- Upper half of the carriage that carries one gripper finger along a rail; 100 a year. Datum: rail along y, z from the wrist pivot, finger's gripping face at y 16.
- Rail: 24 wide, z 120.4 to 125.4.
- Four bearings 15 x 21 x 4 roll on its edges: axes at (±22.65, 32) and (±22.65, 54), z 121 to 125.
- PTFE strips 6 x 29 x 1.5 at (±7.5, 39) slide on its top, with 0.1 of play.
- Lower half: face at z 120.2, recesses Ø15.2 x 1 under the bearings, M3 screws from below. It holds two more such strips against the rail's underside, with the same play, and a rack drives it along y at z 108.5.
- Finger: stands on z 134, 15 wide, tenon 1.4 deep from y 26 to 52, M3 threads at (0, 31) and (0, 47).
- The rail's stops meet it at y 23.5 and, 17 wide, at y 54.5.
- Grip 37 N at z 209.

The finger pulls sideways far above the rail, and the rack pushes the other way below it: 37 x 0.1005 = 3.7 N m, before friction. The glide strips take that moment, and the bearings only guide, so the roof over the strips has to be thick.

It is 8.4 mm, from z 125.6 to z 134, in a PLA block 91 x 39, but only 5.4 mm where the tenon's slot lies over the strips' pockets. The top face lies on the bed and the bearing posts point up. The strips sit in pockets 1.4 deep and stand 0.1 proud, which leaves the 0.1 of play to the rail. With a lever of about 19 mm they carry some 195 N.

The posts are milled to Ø15.06 for a press fit. A collar sets each bearing's height at z 125, and the post's end enters the lower half's recess. The screws from below go into inserts there.

A slot 1.6 deep takes the tenon, so a sideways pull doesn't rest on the finger's two screws alone; they are reached from inside. The outer edge is notched down to 18 mm wide at y 54.5 for the stop. The feet outside the bearings are cored to save mass.

The model, in CadQuery:

```python
"""Carriage top."""

import cadquery as cq

PLAY = 0.2  # a side, where printed pieces push together
PRESS = 0.06  # on the diameter, at the seats and journals of printed pieces, which are milled to size; shoulders keep each bearing in
LEAD = 0.4  # lead-in of seats, pockets and spigots
SKIN = 2.4
M3_HOLE = 3.4
M3_HEAD = 6.2
INSERT_D = 4
INSERT_HOLE = 7.5
GUIDE_BEARING = (15, 21, 4)  # 6702
GUIDE_JOURNAL = GUIDE_BEARING[0] + PRESS
COLLAR_D = 17
RAIL_W, RAIL_Z, RAIL_T, FRAME_TOP = 24, 120.4, 5, 134
CAP_NOSE = 17
CARRIAGE_W = 91
CARRIAGE_IN = 23.5
CARRIAGE_OUT = 62.5
CARRIAGE_NOTCH = 38
CARRIAGE_ROOM = 70
NOTCH_ROUND = 6
SEAM_H = 2
SEAM_DEPTH = 1.2
GUIDE_ROLLERS = [(side * (RAIL_W + GUIDE_BEARING[1] + 0.3) / 2, y) for side in (-1, 1) for y in (32, 54)]
GUIDE_Z = RAIL_Z + RAIL_T - 2 * PLAY  # the shoulder of their posts
GLIDE_W = 6
GLIDE_L = 29
GLIDE_SINK = 1.4
GLIDE_AT = [(-7.5, 39), (7.5, 39)]
FINGER_W = 15
FINGER_OUT = 54.5
TENON_Y = (26, 52)
TENON_H = 1.4
FINGER_SCREWS = [(0, 31), (0, 47)]
FINGER_SEAT = 129


def block(xs, ys, zs):
    """A box between two limits along each axis."""
    size = [abs(b - a) for a, b in (xs, ys, zs)]
    return cq.Workplane("XY").box(*size).translate((sum(xs) / 2, sum(ys) / 2, sum(zs) / 2))


def both(size):
    return -size / 2, size / 2


def rods(d, a, b, at):
    """Upright cylinders from a up to b."""
    return cq.Workplane("XY", origin=(0, 0, a)).pushPoints(at).circle(d / 2).extrude(b - a)


def carriage_plan(notch_floor):
    half = [(CARRIAGE_W / 2, CARRIAGE_IN), (CARRIAGE_W / 2, CARRIAGE_OUT), (CARRIAGE_NOTCH / 2, CARRIAGE_OUT), (notch_floor / 2, FINGER_OUT)]
    return half + [(-x, y) for x, y in half[::-1]]


under, roof = RAIL_Z - PLAY, RAIL_Z + RAIL_T + PLAY
notch_corners = cq.selectors.BoxSelector(
    (-CARRIAGE_NOTCH / 2 - 1, CARRIAGE_OUT - 1, under),
    (CARRIAGE_NOTCH / 2 + 1, CARRIAGE_OUT + 1, FRAME_TOP),
)
top = (
    cq.Workplane("XY", origin=(0, 0, under))
    .polyline(carriage_plan(CAP_NOSE + 1))
    .close()
    .extrude(FRAME_TOP - under)
    .edges("|Z")
    .edges(notch_corners)
    .fillet(NOTCH_ROUND)
    .cut(block(both(CARRIAGE_ROOM), (CARRIAGE_IN, CARRIAGE_OUT), (under, roof)))
)

glide_seats = (
    cq.Workplane("XY", origin=(0, 0, roof))
    .pushPoints(GLIDE_AT)
    .rect(GLIDE_W - PRESS, GLIDE_L - PRESS)
    .extrude(GLIDE_SINK)
)
top = top.cut(glide_seats)

for side in (-1, 1):  # an open seam along each side
    top = top.cut(block((side * (CARRIAGE_W / 2 - SEAM_DEPTH), side * CARRIAGE_W / 2), (CARRIAGE_IN, CARRIAGE_OUT - SKIN), (under, under + SEAM_H)))
for side in (-1, 1):  # its feet are cored
    top = top.cut(block((side * (CARRIAGE_ROOM / 2 + SKIN), side * (CARRIAGE_W / 2 - SKIN)), (CARRIAGE_IN + SKIN, CARRIAGE_OUT - SKIN), (under, FRAME_TOP - SKIN)))

result = (
    top
    .union(rods(COLLAR_D - 0.4, GUIDE_Z, roof, GUIDE_ROLLERS))
    .union(rods(GUIDE_JOURNAL, under - 1, roof, GUIDE_ROLLERS).faces("<Z").edges().chamfer(LEAD))
    .cut(rods(INSERT_D, under - 1, under - 1 + INSERT_HOLE, GUIDE_ROLLERS))
    .cut(rods(M3_HOLE, under, FRAME_TOP, GUIDE_ROLLERS))
    .cut(block(both(FINGER_W + 2 * PLAY), (TENON_Y[0] - PLAY, TENON_Y[1] + PLAY), (FRAME_TOP - TENON_H - PLAY, FRAME_TOP)))
    .cut(rods(M3_HEAD, roof, FINGER_SEAT, FINGER_SCREWS))
    .cut(rods(M3_HOLE, FINGER_SEAT, FRAME_TOP, FINGER_SCREWS))
)
```
